A die spring in an exoskeleton's ankle is pressed down by the flat tip of an M8 screw, and this part passes the force from one to the other. Datum: the spring's top face and axis. The spring is 25 mm outside with a 12.5 mm bore, and pushes with up to 1.9 kN. The screw comes from above, out of an arm whose underside is 10 mm over the spring with the ankle at rest. As the wearer walks, the screw tilts up to 10 degrees each way against the spring. The therapist also turns it under load to set the ankle. The part must stay centred on both. It is near the floor and gets damp when the unit is cleaned. 400 a year.

Everything here is round, so it is a turned part. The steel is stainless 17-4 PH, aged to H1025: it stands the damp, and is strong enough for the thin ring round the cup's floor. It is turned from aged bar, which cuts more slowly than stainless 303.

Below, a spigot of 12.2 mm goes 5 mm into the spring's bore. Above it a flange of 23 mm diameter and 3 mm thickness lies on the spring, within its outside diameter.

The screw's tip stands in a cup of 8.6 mm, 3 mm deep. Over that depth a lean of 10 degrees takes 3 x tan 10 = 0.53 mm, and the cup gives the screw 0.6 mm of play, so it does not bind. The tip can also turn there, so setting the ankle does not twist the spring.

The cup's floor is level with the flange's underside. Flange and spigot therefore join only in a ring between 8.6 and 12.2 mm diameter, 59 mm². At 1.9 kN that is 32 MPa of direct tension, with bending on top. The spring bears about 3.7 mm outside the ring's middle, so a ring that took the bending alone would see 6 x 1900 x 3.7 / (32.7 x 1.8²) = 398 MPa. Even if the flange takes half, some 230 MPa in all comes and goes as the wearer walks, and 303 yields at about 240 MPa. A ring of 303 with sharp corners would be too weak to last. A thicker flange is no way out: the free spring is 6 mm longer than the fitted one, which leaves only 4 mm under the arm when spring and seat slide in from the side, before the screw presses them down. So the strength comes from the 17-4 PH, which yields at about 1000 MPa, and the ring's two corners, at the cup's floor and under the flange, have a radius of 0.2 mm. Even if the ring took all the bending, its 398 + 32 = 430 MPa would be under half the yield. It is the place to watch in a load test.

The part in OpenSCAD (millimetres):

```openscad
// Spring seat, of stainless 17-4 PH aged to H1025.

$fn = 96;

SPRING_D = 25;
SPRING_BORE = 12.5;

SEAT_CUP = 8.6;
SEAT_T = 3;
SEAT_SPIGOT = SPRING_BORE - 0.3;
SEAT_CORNER = 0.2;  // rounds both corners of the ring that joins flange and spigot

r = SPRING_D / 2 - 1;
spigot = SEAT_SPIGOT / 2;

// Points on an arc about centre, from angle a to angle b
function arc(centre, radius, a, b, steps = 12) =
    [for (i = [0:steps])
        let (t = a + (b - a) * i / steps)
        centre + radius * [cos(t), sin(t)]];

rotate_extrude()
    polygon(concat(
        [[0, 0]],
        arc([SEAT_CUP / 2 - SEAT_CORNER, SEAT_CORNER], SEAT_CORNER, -90, 0),
        [[SEAT_CUP / 2, SEAT_T], [r, SEAT_T], [r, 0]],
        arc([spigot + SEAT_CORNER, -SEAT_CORNER], SEAT_CORNER, 90, 180),
        [[spigot, -4.5], [spigot - 0.5, -5], [0, -5]]
    ));
```
